We need the base that carries two module-holding blocks on the back of a small throwable robot. Datum: robot centreline, midway between the axles, on top of the lid; y runs to the rear.

- Lid: M3 threads at x ±13, y -5, 17 and 58.
- Front block: M4 screws at (0, -15) and (0, -38), M3 screws at (±20, -19). Its 5 mm skirt reaches down round the base, with 45.4 mm between its sides, its front at y -44.2 and its front corners cut by 9 mm.
- Rear block: M2.5 screws at (0, 43), (0, 55) and (0, 67); it ends at y 72.

Both blocks need one flat seat. Their module floors are 8 mm above their soles and must clear two humps that rise 11 mm above the lid. A module weighs 5 kg. Expect rain, grit and hard knocks. Weight matters. 300 a year.

The blocks add 8 mm and the humps stand 11 mm high, so the base must be more than 3 mm thick to clear them, and more than 5 mm to keep the front block's skirt off the lid. I make it 7.5 mm, which leaves 4.5 mm over the humps and enough depth for the blocks' threads. It is milled from 6061-T6 and anodised: 50 N of module weight doesn't call for a stronger alloy.

The plan is 45 x 116 mm, with 9 mm cut corners to enter the front block's skirt. The six M3 heads sink 4 mm, so both blocks lie flat, with 3.5 mm of metal under each head.

To save weight, nine pockets from below leave a 2 mm skin, and a 15 x 30 mm window goes right through. A groove 3 mm wide and 1.5 mm deep runs along each side from the rear. It runs out at y -15, because the M3 threads at y -19 have only 1 mm of metal beside them and the groove would cut into them.

The part in CadQuery (millimetres):

```python
"""Dock rail."""

import cadquery as cq

SIDES = (1, -1)  # left, right
CLEAR = {2: 2.4, 2.5: 2.9, 3: 3.4, 4: 4.5}
RAIL_W, RAIL_Y, RAIL_H = 45, (-44, 72), 7.5
RAIL_GROOVE = (1.5, 3, 1.5)  # along each side: height of its foot, width, depth
RAIL_RUNOUT_Y, RAIL_RUNOUT_R = -10, 10  # where each groove starts to run out, and on what radius; it ends behind the front block's M3 screw
RAIL_SCREWS = [(s * 13, y) for s in SIDES for y in (-5, 17, 58)]
RAIL_WINDOW = (15, 30, 8)  # width, length, y
DOCK_SKIN, DOCK_POCKET_R = 2, 3.2  # metal over the pockets in the underside, and radius of their corners; the pockets are x from, x to, y from, y to
RAIL_POCKETS = [(4.5, 16, -35, -10), (9.5, 19, 0, 12), (-19, 19, 25, 39), (3.5, 19, 41, 53), (3.5, 19, 62.5, 69.5)]
RAIL_SEAT = 3.5
SHOE_HOLES = [(0, -15), (0, -38)]
SHOE_LIP_SCREWS = [(-20, -19), (20, -19)]
HEEL_HOLES = [(0, 43), (0, 55), (0, 67)]


def paired_pockets(spans, r, depth):
    """Rounded pockets through (x from, x to, y from, y to), and their mirror images."""
    pockets = cq.Workplane("XY")
    for x0, x1, y0, y1 in spans:
        centres = sorted({(s * (x0 + x1) / 2, (y0 + y1) / 2) for s in SIDES})
        pocket = cq.Sketch().rect(x1 - x0, y1 - y0).vertices().fillet(r)
        pockets = pockets.add(cq.Workplane("XY").pushPoints(centres).placeSketch(pocket).extrude(depth))
    return pockets.combine()


rail = (
    cq.Workplane("XY")
    .polyline([
        (RAIL_W / 2 - 9, RAIL_Y[0]),
        (RAIL_W / 2, RAIL_Y[0] + 9),
        (RAIL_W / 2, RAIL_Y[1]),
        (-RAIL_W / 2, RAIL_Y[1]),
        (-RAIL_W / 2, RAIL_Y[0] + 9),
        (-RAIL_W / 2 + 9, RAIL_Y[0]),
    ])
    .close()
    .extrude(RAIL_H)
    .edges("|Z and >Y").fillet(2)
    .faces(">Z").edges().chamfer(1)
)

window = (
    cq.Workplane("XY")
    .center(0, RAIL_WINDOW[2])
    .rect(*RAIL_WINDOW[:2])
    .extrude(RAIL_H)
    .edges("|Z").fillet(4)
)
rail = rail.cut(window)
rail = rail.cut(paired_pockets(RAIL_POCKETS, DOCK_POCKET_R, RAIL_H - DOCK_SKIN))

foot, wide, deep = RAIL_GROOVE
grooves = (
    cq.Workplane("XY", origin=(0, 0, foot))
    .pushPoints([(s * (RAIL_W / 2 - deep + RAIL_RUNOUT_R), RAIL_Y[1]) for s in SIDES])
    .slot2D(2 * (RAIL_Y[1] - RAIL_RUNOUT_Y) + 2 * RAIL_RUNOUT_R, 2 * RAIL_RUNOUT_R, 90)
    .extrude(wide)
)
rail = rail.cut(grooves)

result = (
    rail.faces(">Z").workplane(origin=(0, 0, RAIL_H))
    .pushPoints(RAIL_SCREWS).cboreHole(CLEAR[3], 6, RAIL_H - RAIL_SEAT)
    .pushPoints(SHOE_HOLES).hole(4)
    .pushPoints(SHOE_LIP_SCREWS).hole(3)
    .pushPoints(HEEL_HOLES).hole(2.5)
)
```
